A visible trim plate surrounds the scanner turret on top of a household cleaning robot; 60,000 are needed a year. Measured from the turret's axis, x forward, it fills an opening with round ends of radius 41.2 mm centred at x = −41 and x = 4, and the turret's ring, 72.4 mm across, rises through it. It rests on a deck 2.5 mm thick that lies 2.5 mm below the surrounding panel's surface, with 3.3 mm holes at (−71, 0), (41, 0) and (−47, ±28); no screw can be reached from above or below, and the plate sees only hands, dust and damp cloths.

This is a decorative piece with almost no load, so appearance and fit decide. I mould it in ABS, which takes paint well, and paint it gold. The outline is 127 × 82 mm, which leaves 0.2 mm all round in the opening. The hole is 72.8 mm, for the same gap at the turret's ring.

The plate is 2.8 mm thick and stands 0.3 mm above the panel. A small step like that looks intended, where a flush joint would show every tolerance. A 0.5 mm chamfer breaks the raised edge.

With no access for screws, it is glued to the deck. Four 3 mm pegs locate it while the glue sets. They are 3.4 mm long, and the last 0.9 mm is tapered to find the holes. The front peg stands in the 8.6 mm band between the turret's hole and the plate's end; beside the turret the band is only 4.6 mm wide. Solid pegs would be thicker than the plate, 3 mm against 2.8 mm, and sink marks would show in the painted face above them. So each peg has a 1.2 mm core hole from its tip, 3.4 mm deep, which leaves a wall of 0.9 mm at its root, about a third of the plate's thickness.

The part in OpenSCAD (millimetres):

```openscad
// Oval plate. x points forward and z up; the turret's axis stands at x = 15, y = 0,
// and the plate's underside lies on the deck at z = 76.5.

$fn = 192;
eps = 0.01;

SKIN = 2.5;
DRAFT = 0.6;
PEG_D = 3;
PEG_L = 3.4;
PEG_CORE = 1.2;
TOP = 79;
DECK = 76.5;
CEILING = DECK - SKIN;
OVAL_X = [-26, 19];
OVAL_R = 41;
OVAL_PEGS = [[-56, 0], [56, 0], [-32, 28], [-32, -28]];
SCAN_AT = [15, 0];
TURRET_RING_R = [34.2, 36.2];
CHAMFER = 0.5;

// Two discs and the tangents that join them, chamfered along the top edge.
module oval(start, end) {
    hull()
        for (x = OVAL_X)
            translate([x, 0, start]) {
                cylinder(r = OVAL_R, h = end - start - CHAMFER);
                cylinder(r = OVAL_R - CHAMFER, h = end - start);
            }
}

module peg() {
    tip = DECK - PEG_L;
    tip_r = PEG_D / 2 - (CEILING - tip) * tan(20);
    rotate_extrude()
        polygon([
            [0, tip],
            [tip_r, tip],
            [PEG_D / 2, CEILING],
            [PEG_D / 2, DECK + eps],
            [0, DECK + eps]
        ]);
}

module peg_core() {
    translate([0, 0, DECK - PEG_L - eps])
        cylinder(r1 = PEG_CORE / 2 + eps * tan(DRAFT),
                 r2 = PEG_CORE / 2 - PEG_L * tan(DRAFT),
                 h = PEG_L + eps);
}

difference() {
    union() {
        oval(DECK, TOP + 0.3);
        for (p = OVAL_PEGS) translate(p) peg();
    }
    translate([SCAN_AT[0], SCAN_AT[1], DECK - eps])
        cylinder(d = 2 * TURRET_RING_R[1] + 0.4, h = TOP + 1 - DECK + eps);
    // cored against sink marks in the painted face
    for (p = OVAL_PEGS) translate(p) peg_core();
}
```
